This end plate closes a robot car's greased gearbox and carries the wheel's shaft, with 40 N across the shaft at z 45.5 mm (z from the motor's face, x and y from the gearbox axis). It closes a sleeve of 35.8 mm bore and 37 mm outside that ends at z 19, holds a 9 mm bush, 10 mm long, from z 17.2 at (0, −3.5), steadies three 2.5 mm pins that end at z 20 at (−4.50, 7.21), (4.50, 7.21) and (10.90, 0.89), and stops the gears on them, which end at z 10.2, 13.4 and 16.8, with 0.2 mm of float. Outside, a bracket with a 12.2 mm hole round the shaft lies on z 22, its four M3 screws on a 31 mm circle at 60, 120, 240 and 300° entering 3 mm; three M2.5 case screws pass at radius 15 mm, at 90, 215 and 325°, a thrust washer runs at z 28.15, and 10,000 plates are needed a year.

Bosses at four different heights on one plate call for a casting, and 10,000 a year pays for a die. A380 aluminium is cast with 2° of outside draft, and only the fits and screw holes are machined.

A 35.7 mm spigot centres the sleeve. The shaft boss is 12 mm across and 6 mm high, so the bush is held over most of its length. Its 9 mm seat is bored from inside up to a 0.8 mm lip, which stops the bush. The pin holes, 2.55 mm, are cut in the same set-up, so the gear centres do not depend on the casting. Their 4 mm bosses end at z 10.4, 13.6 and 17.0, which leaves each gear its 0.2 mm.

A groove 0.6 mm deep round the shaft boss sinks its root radius below the surface; otherwise the radius would hold the bracket off. Six M3 threads are tapped on the circle, of which the bracket uses four. The case screws are countersunk to lie under it.

CAD program (CadQuery, mm):

```python
"""Gearbox face."""

import math
import cadquery as cq

SHAFT_DROP = 3.5  # output shaft below the gearbox's axis
CLEARANCE = {2.5: 2.9, 3: 3.4, 4: 4.5}
M25 = 2.5
M3 = 3
MODULE = 0.5
PINION_TEETH, BIG_TEETH, SMALL_TEETH, OUTPUT_TEETH = 10, 24, 12, 35
STAGES = ((PINION_TEETH, BIG_TEETH), (SMALL_TEETH, BIG_TEETH), (SMALL_TEETH, BIG_TEETH), (SMALL_TEETH, OUTPUT_TEETH))
GEAR_L = 6
GEAR_FLOAT = 0.2
GEAR_ZS = (4.2, 7.4, 10.8)  # gears that pass over each other stay apart at the ends of their float
FACE_BOSS_ZS = [z + GEAR_L + GEAR_FLOAT for z in GEAR_ZS]
PIN_SLIP_D = 2.55


def polar(radius, angle):
    return radius * math.cos(math.radians(angle)), radius * math.sin(math.radians(angle))


def bearing(a, b):
    return math.degrees(math.atan2(b[1] - a[1], b[0] - a[0]))


def gear_centres():
    """Motor shaft, three pins and output shaft, each at its stage's centre distance from the one before."""
    first, second, third, last = (MODULE * (pinion + wheel) / 2 for pinion, wheel in STAGES)
    height, out = math.sqrt(first**2 - (second / 2) ** 2), (0, -SHAFT_DROP)
    reach = math.dist(out, (second / 2, height))
    swing = math.degrees(math.acos((reach**2 + last**2 - third**2) / (2 * reach * last)))
    x, y = polar(last, bearing(out, (second / 2, height)) - swing)
    return [(0, 0), (-second / 2, height), (second / 2, height), (x, y - SHAFT_DROP), out]


CENTRES = gear_centres()
PINS = CENTRES[1:4]
OUTPUT_AT = CENTRES[4]
BOX_D = 37
BOX_L = 22
FACE_RIM = 3
SPIGOT_D = 35.7
SPIGOT_H = 1
OUTSIDE_DRAFT = 2
CAST_R = 0.8
FACE_BOSS_D = 4
CASE_SCREWS = [polar(15, 90 + 125 * k) for k in (0, 1, -1)]  # clear of the gears
CASE_SINK_D = 5.8
FACE_TAPS = [polar(31 / 2, 60 * k) for k in range(6)]  # six M3 on a 31 circle
BOSS_D, BOSS_H, BOSS_RELIEF, BOSS_RELIEF_W = 12, 6, 0.6, 1.6
BUSH_D = 9
BUSH_L = 10
BUSH_LIP, BUSH_LIP_BORE = 0.8, 7  # the shoulder that the bush is pressed up to
BUSH_Z = BOX_L + BOSS_H - BUSH_LIP - BUSH_L
FACE_INNER = BOX_L - FACE_RIM - SPIGOT_H
LEAD_IN = 0.3


def tan(angle):
    return math.tan(math.radians(angle))


def turned(corners, at=(0, 0)):
    """Revolves the section through corners (r, z) about an upright axis."""
    return cq.Workplane("XZ", origin=(*at, 0)).polyline(corners).close().revolve(360, (0, 0, 0), (0, 1, 0))


def led_in_hole(body, at, z, diameter, depth=None):
    """A hole with a lead-in, drilled upwards from z."""
    below = cq.Workplane(cq.Plane((*at, z), (1, 0, 0), (0, 0, -1)))
    return body.copyWorkplane(below).cskHole(diameter, diameter + 2 * LEAD_IN, 90, depth)


def cast_boss(at, diameter, root, top, root_r=CAST_R):
    """A drafted boss that rises (or hangs) from the wall at z = root."""
    way, foot = math.copysign(1, top - root), diameter / 2 + abs(top - root) * tan(OUTSIDE_DRAFT)
    boss = turned([(0, top), (diameter / 2, top), (foot, root), (foot + root_r, root), (foot + root_r, root - way), (0, root - way)], at)
    return boss.edges(cq.selectors.RadiusNthSelector(1)).fillet(root_r)


def face_casting():
    r, spigot, rim, boss, relief = BOX_D / 2, SPIGOT_D / 2, BOX_L - FACE_RIM, BOSS_D / 2, BOX_L - BOSS_RELIEF
    face = turned([(0, FACE_INNER), (spigot - LEAD_IN, FACE_INNER), (spigot, FACE_INNER + LEAD_IN), (spigot, rim), (r, rim), (r - FACE_RIM * tan(OUTSIDE_DRAFT), BOX_L), (0, BOX_L)])
    face = face.edges(">Z").fillet(0.5)
    recess = turned([(0, BOX_L), (boss + BOSS_RELIEF_W + BOSS_RELIEF, BOX_L), (boss + BOSS_RELIEF_W, relief), (0, relief)], OUTPUT_AT)
    face = face.cut(recess.edges("<Z").fillet(BOSS_RELIEF))
    output_boss = turned([(0, rim), (boss + 2 * BOSS_RELIEF, rim), (boss + 2 * BOSS_RELIEF, relief), (boss, relief), (boss - BOSS_H * tan(OUTSIDE_DRAFT), BOX_L + BOSS_H), (0, BOX_L + BOSS_H)], OUTPUT_AT)
    output_boss = output_boss.edges(cq.selectors.RadiusNthSelector(1)).fillet(BOSS_RELIEF)
    face = face.union(output_boss.edges(">Z").fillet(LEAD_IN))
    for at, z in zip(PINS, FACE_BOSS_ZS):
        face = face.union(cast_boss(at, FACE_BOSS_D, FACE_INNER, z))
    return face


face = face_casting()
face = led_in_hole(face, OUTPUT_AT, FACE_INNER, BUSH_D, BUSH_Z + BUSH_L - FACE_INNER)
face = face.copyWorkplane(cq.Workplane("XY", origin=(*OUTPUT_AT, BOX_L + BOSS_H))).hole(BUSH_LIP_BORE)
for at, z in zip(PINS, FACE_BOSS_ZS):
    face = led_in_hole(face, at, z, PIN_SLIP_D)
face = (
    face.copyWorkplane(cq.Workplane("XY", origin=(0, 0, BOX_L)))
    .pushPoints(FACE_TAPS)
    .hole(M3)
    .pushPoints(CASE_SCREWS)
    .cskHole(CLEARANCE[M25], CASE_SINK_D, 90)
)

result = face
```
